- Job: closes the tail of an underwater motor pod and houses the spring side of its pressure compensator. Sea water must reach that side freely.
- Datum is the seam with the end cover, z toward the motor.
- End cover: female M48 x 0.75 with a flat seat at z 4.5. Its outside is 52 at the seam and runs on in a 14 mm radius.
- Rubber membrane, 0.8 thick: its rim is pinched against that seat and has a bead 1.4 wide and 2.1 high on a 43 mean diameter. The squeeze mustn't depend on tightening torque. It rolls in a 39 bore.
- Piston: 32.6 across; its skirt reaches z -3.5 at the end of its stroke. A 7 mm tube on its centre points rearward and shows the oil level by how deep its end lies: at z -5 at that end of the stroke, at z 3 at the other.
- Conical spring: 28 across at its wide end, 17 to 36 N.
- Sea water to 300 m, with silt. 400 a year.

Both sides are wet with sea water, so it is 316, turned from bar.

The cap's end face stops metal to metal on the seat at z 4.5. The bead's squeeze is then set only by the groove: 1.6 deep for a 2.1 mm bead, about 24%, however hard the cap is tightened. The land inside the groove lies 0.8 mm lower to leave room for the membrane, and its edge is rounded by 0.5 where the rubber folds over.

The floor is 1.5 mm thick, and 1 mm under the spring, enough for 36 N. A 0.5 mm recess, 28.5 across, centres the spring. The middle hole is 7.4, which leaves the level tube 0.2 mm a side. The tube enters it only in the last 1 mm of the stroke; before that it stands clear inside, and its depth is read through the hole.

Four 3 mm holes on a 33 circle do two jobs: they take a pin spanner, and they let the sea in. The membrane's fold hangs right behind them, as near as 1.1 mm to the floor when the oil is hot, so the spanner's pins may be 2 mm long at most: longer ones can pierce it. The outside carries on the cover's 14 mm radius to a flat 37 mm face.

CAD program (OpenSCAD, mm):

```openscad
// Tail cap. Its end stops on the cover's seat, so the groove's depth alone sets the bead's squeeze. Membrane, piston and spring turn with it as it is screwed in.

$fn = 192;
eps = 0.01;

EDGE = 0.3;
LEAD = 0.5;  // lead-ins
POD_D = 58;
TAIL_R = 14;
TAIL_ARC_L = 13.5;
SEAT_DEPTH = 4.5;
CAP_L = 5;
CAP_GAP = 0.1;
CAP_THREAD = 48;
CAP_RELIEF = 1.1;
CAP_BORE = 39;
CAP_FLOOR = 1.5;
// for a pin spanner
CAP_HOLES = 4;
CAP_PCD = 33;
SPANNER_D = 3;
BEAD_GROOVE_BORE = 40.6;
BEAD_GROOVE_D = 45.4;
BEAD_GROOVE_DEPTH = 1.6;
MEMBRANE_T = 0.8;
FOLD_R = 0.5;
FLOOR_R = 1;
INLET_D = 7;
INLET_PLAY = 0.4;
SPRING_SEAT_D = 28.5;
SPRING_SEAT_DEPTH = 0.5;

floor_z = CAP_FLOOR - CAP_L;
neck = CAP_THREAD - 1.2;
inlet = INLET_D + INLET_PLAY;
lip = SEAT_DEPTH - MEMBRANE_T;
groove = SEAT_DEPTH - BEAD_GROOVE_DEPTH;
recess = floor_z - SPRING_SEAT_DEPTH;

// Points of an arc about c, from angle a to angle b.
function arc(c, r, a, b) =
    let (n = ceil($fn * abs(b - a) / 360))
    [for (i = [0:n]) let (t = a + (b - a) * i / n) c + r * [cos(t), sin(t)]];

// Half section, as [radius, z].
module half_section() {
    polygon(concat(
        [[inlet / 2, -CAP_L]],
        // tail's outer curve
        arc([POD_D / 2 - TAIL_R, TAIL_ARC_L - CAP_L], TAIL_R,
            -asin(TAIL_ARC_L / TAIL_R),
            -asin((TAIL_ARC_L - CAP_L + CAP_GAP) / TAIL_R)),
        // thread and its relief
        [
            [neck / 2, -CAP_GAP],
            [neck / 2, CAP_RELIEF - CAP_GAP],
            [CAP_THREAD / 2, CAP_RELIEF - CAP_GAP],
            [CAP_THREAD / 2, SEAT_DEPTH - LEAD],
            [CAP_THREAD / 2 - LEAD, SEAT_DEPTH]
        ],
        // bead groove
        [
            [BEAD_GROOVE_D / 2, SEAT_DEPTH],
            [BEAD_GROOVE_D / 2, groove],
            [BEAD_GROOVE_BORE / 2, groove],
            [BEAD_GROOVE_BORE / 2, lip]
        ],
        // bore, rounded at the lip and at the floor
        arc([CAP_BORE / 2 + FOLD_R, lip - FOLD_R], FOLD_R, 90, 180),
        arc([CAP_BORE / 2 - FLOOR_R, floor_z + FLOOR_R], FLOOR_R, 0, -90),
        // spring seat and inlet
        [
            [SPRING_SEAT_D / 2, floor_z],
            [SPRING_SEAT_D / 2, recess],
            [inlet / 2 + EDGE, recess],
            [inlet / 2, recess - EDGE]
        ]
    ));
}

module around(pcd, count, start = 0) {
    for (k = [0:count - 1])
        rotate([0, 0, start + k * 360 / count])
            translate([pcd / 2, 0, 0])
                children();
}

difference() {
    rotate_extrude() half_section();
    around(CAP_PCD, CAP_HOLES, 45)
        translate([0, 0, -CAP_L - eps])
            cylinder(d = SPANNER_D, h = CAP_FLOOR + 2 * eps);
}
```
